- The face of a small pan-tilt head: it carries the customer's sensor and ties the yoke's two side plates together.
- Datum: the centre of the front mounting face.
- Sensor boards: M4 screws on a 16 mm circle, to be turned in 45° steps.
- Side plates: 24 mm high, inner faces 28 mm apart, starting 10 mm behind the datum. Each takes two M4 screws 14 mm behind it, 8 mm above and below the middle.
- Spare M4 holes on an 8 mm grid are wanted where there is room.
- A cradle swings inside the yoke and comes within 28 mm of the datum.
- Load: 50 g, centred 10 mm ahead of the face, and 10 N knocks from the side. Only one side plate holds the bracket sideways, at a pivot 50 mm behind the datum.
- 3,000 a year for dry classrooms.

A U-shaped channel fits between the side plates: 28 mm over its legs, 24 mm wide, 2 mm thick. The legs are 26 mm long, just short of the swinging cradle.

The face has eight 4.1 mm holes on the 16 mm circle, which gives the 45° steps, round an 8 mm centre hole. Each leg has three rows of three holes on the 8 mm grid. The middle row, 14 mm back, takes the side plates. The front row, 6 mm back, stays clear of them for the customer's own parts.

That front row settles the process. Its holes end 1.95 mm from the inside of the face, where bending sheet would pull them oval. I extrude the channel in 6063, saw it to width, drill it and mill the corners of the leg ends to a 2 mm radius.

A 10 N knock from the side bends one leg. Its front row of holes, 44 mm from the pivot, leaves 11.7 × 2 mm (7.8 mm³), so the stress is 440 / 7.8 = 56 MPa, which 6063-T6 carries.

CAD program (CadQuery, mm):

```python
"""Front bracket. Extruded channel along z; the front face lies on y = 0."""

import cadquery as cq

GRID = 8
MARGIN = 4  # from an edge to the first row of holes
WIDTH = 24  # the same as the side plates' height
M4_HOLE = 4.1
WALL = 2
CORNER_R = 2
ROOT_R = 0.5  # inside corners of the extrusions
SPAN = 28
LEG = 26
CENTRE_HOLE = 8
RING_HOLES = 8
YOKE_SCREW_Y = LEG - MARGIN - GRID

channel = (
    cq.Workplane("XY")
    .box(SPAN - 2 * WALL, LEG, WIDTH, centered=(True, False, True))
    .edges("|Z")
    .fillet(ROOT_R)
    .translate((0, WALL, 0))
)
bracket = (
    cq.Workplane("XY")
    .box(SPAN, LEG, WIDTH, centered=(True, False, True))
    .edges("|Z and <Y")
    .fillet(CORNER_R)
    .cut(channel)
    .edges("|X and >Y")
    .fillet(CORNER_R)
)

front_holes = (
    cq.Workplane("XZ")
    .circle(CENTRE_HOLE / 2)
    .polarArray(GRID, 0, 360, RING_HOLES)
    .circle(M4_HOLE / 2)
    .extrude(-WALL)
)
side_holes = (
    cq.Workplane("YZ")
    .center(YOKE_SCREW_Y, 0)
    .rarray(GRID, GRID, 3, 3)
    .circle(M4_HOLE / 2)
    .extrude(SPAN / 2, both=True)
)

result = bracket.cut(front_holes).cut(side_holes)
```
